A drone's camera gimbal hangs on eight rubber balls to keep vibration out of the picture. This part joins the balls to the gimbal's first motor. 100 a year.

Positions are from the motor's vertical axis, y aft:

- Balls: they snap into 6 mm holes at (±35, ±23) and (±23, ±35), and hang from a fixed plate 15.5 mm above.
- Motor, below: four M2.5 screws on a 30 mm circle at 45°, a centring boss 19 mm across and 2 mm high, and a 2.5 mm cable sleeve 13 mm aft.
- A controller, 28 × 16 × 7 mm, is taped on top at (0, 31).
- A hard landing loads it with 1 kg at 19 g, or 186 N, through the balls.
- Keep it light: it counts as payload. Outdoor use.

Every interface lies in one plane, so a flat plate does the job: 6061 sheet, laser-cut and anodised.

It is 86 mm square, which leaves 5 mm of metal between the outer ball holes and the edge. At 2 mm thick it is as deep as the motor's centring boss, which ends flush in a 19.3 mm hole.

The weakest line runs across the centring hole and two windows, where 38.7 mm of width remains. The four balls on one side carry 93 N, on average 18.4 mm outside the motor screws, and bend it with 1.7 N·m: 1,700 / (38.7 × 2²/6) = 66 MPa, even with no help from the motor's base, far below the alloy's yield of about 275.

That margin allows three windows, 28 × 14 mm, to save weight. The fourth side stays whole, as the controller is taped there. A 3 mm hole passes the cable sleeve.

The part in FreeCAD (millimetres):

```python
"""Damper plate."""

import math
import FreeCAD as App
import Part
from FreeCAD import Vector

THREAD = {2.5: (0.45, 2.05, 2.9), 3: (0.5, 2.5, 3.4), 4: (0.7, 3.3, 4.5), 5: (0.8, 4.2, 5.5)}
M25_CLEAR = THREAD[2.5][2]
DAMPER_PLATE = 86
DAMPER_PLATE_T = 2
DAMPER_HOLE = 6
DAMPERS = [(i * a, j * b) for i in (-1, 1) for j in (-1, 1) for a, b in ((35, 23), (23, 35))]
GM_FIXED_CIRCLE = 30
GM_PILOT = (19, 2)
GM_LEAD_HOLE = (13, 2.5)
PILOT_HOLE = GM_PILOT[0] + 0.3
BRANCH_HOLE = 3


def polar(radius, count, start=0):
    return [(radius * math.cos(a), radius * math.sin(a)) for a in (math.radians(start + 360 * k / count) for k in range(count))]


def rounded_box(x, y, w, l, height, radius):
    """A box centred on x, y, its upright edges rounded."""
    box = Part.makeBox(w, l, height, Vector(x - w / 2, y - l / 2, 0))
    upright = [e for e in box.Edges if abs(e.CenterOfMass.z - height / 2) < 1e-6]
    return box.makeFillet(radius, upright)


windows = [(-31, 0, 14, 28), (31, 0, 14, 28), (0, -31, 28, 14)]
holes = [(DAMPER_HOLE, DAMPERS), (M25_CLEAR, polar(GM_FIXED_CIRCLE / 2, 4, 45)), (PILOT_HOLE, [(0, 0)]), (BRANCH_HOLE, [(0, GM_LEAD_HOLE[0])])]

plate = rounded_box(0, 0, DAMPER_PLATE, DAMPER_PLATE, DAMPER_PLATE_T, 5)
for x, y, w, l in windows:
    plate = plate.cut(rounded_box(x, y, w, l, DAMPER_PLATE_T, 5))
for d, spots in holes:
    for x, y in spots:
        plate = plate.cut(Part.makeCylinder(d / 2, DAMPER_PLATE_T, Vector(x, y, 0)))

result = plate
Part.show(result)
```
